- At the tip of each drone arm a domed lamp lens sticks out of the motor pod. This piece frames it, guards its edge and covers the joint round it.
- Datum: the lens axis where it leaves the pod's end face, y up.
- Lens: Ø34, tip 13 mm outside the face. Its light must not be blocked ahead or to the sides.
- The pod is split level with the axis. Above the split the end face leans outward by 1.5°. Below it the face falls back by 1° toward the bottom.
- Two tapped M3 holes in the upper half, at x ±24, y 5.5.
- Exposed to knocks in transport, sun and spray.
- 4,000 a year.

A small visible ring that takes knocks is best moulded in black PA6-GF30, like other hard-worn plastic outdoors.

The ring is 44 mm across with a 34.6 mm opening, so it clears the lens by 0.3 mm or a little more and has a rim 4.7 mm wide. It is only 3 mm thick. The lens stands 10 mm proud of it, and light still leaves sideways.

Ears 9 mm wide reach the two M3 screws at x ±24. They sit at y 5.5, so both screws enter the upper half of the pod and none falls on the split.

Above the axis the back is cut away at 1.5° to match the leaning face. The ring then lies flat on the upper half when it is screwed down, instead of bending over the split line. That leaves 2.4 mm of thickness at the top. Below the axis the back is upright and the pod falls away from it by 1°, so a gap opens to 0.4 mm at the bottom edge. A knock there bends the rim by no more than that before it meets the pod.

CAD program (CadQuery, mm):

```python
"""Lamp bezel. Guards the lens; z points outward and y up. Its back follows the draft of the pod's top."""

import math
import cadquery as cq

LAMP_D = 34
BEZEL_D, BEZEL_T, BEZEL_SCREW = 44, 3, (24, 5.5)  # a screw on each side: its x and y, which the code below calls y and z


def tan(degrees):
    return math.tan(math.radians(degrees))


POD_DRAFT = 1.5


def bezel_lean():
    return (
        cq.Workplane("YZ")
        .polyline([(0, 0), (BEZEL_D, 0), (BEZEL_D, BEZEL_D * tan(POD_DRAFT))])
        .close()
        .extrude(BEZEL_D, both=True)
    )


y, z = BEZEL_SCREW
r, ear_r = BEZEL_D / 2, 9 / 2
low, high = z - ear_r, z + ear_r
x_low, x_high = math.sqrt(r**2 - low**2), math.sqrt(r**2 - high**2)  # where the ears meet the ring

result = (
    cq.Workplane("XY")
    .moveTo(x_low, low)
    .lineTo(y, low)
    .threePointArc((y + ear_r, z), (y, high))
    .lineTo(x_high, high)
    .threePointArc((0, r), (-x_high, high))
    .lineTo(-y, high)
    .threePointArc((-y - ear_r, z), (-y, low))
    .lineTo(-x_low, low)
    .threePointArc((0, -r), (x_low, low))
    .close()
    .extrude(BEZEL_T, taper=1)
    .cut(bezel_lean())
    .faces(">Z")
    .workplane(origin=(0, 0, 0))
    .hole(LAMP_D + 0.6)
    .pushPoints([(-y, z), (y, z)])
    .hole(2 * 1.7)
)
```
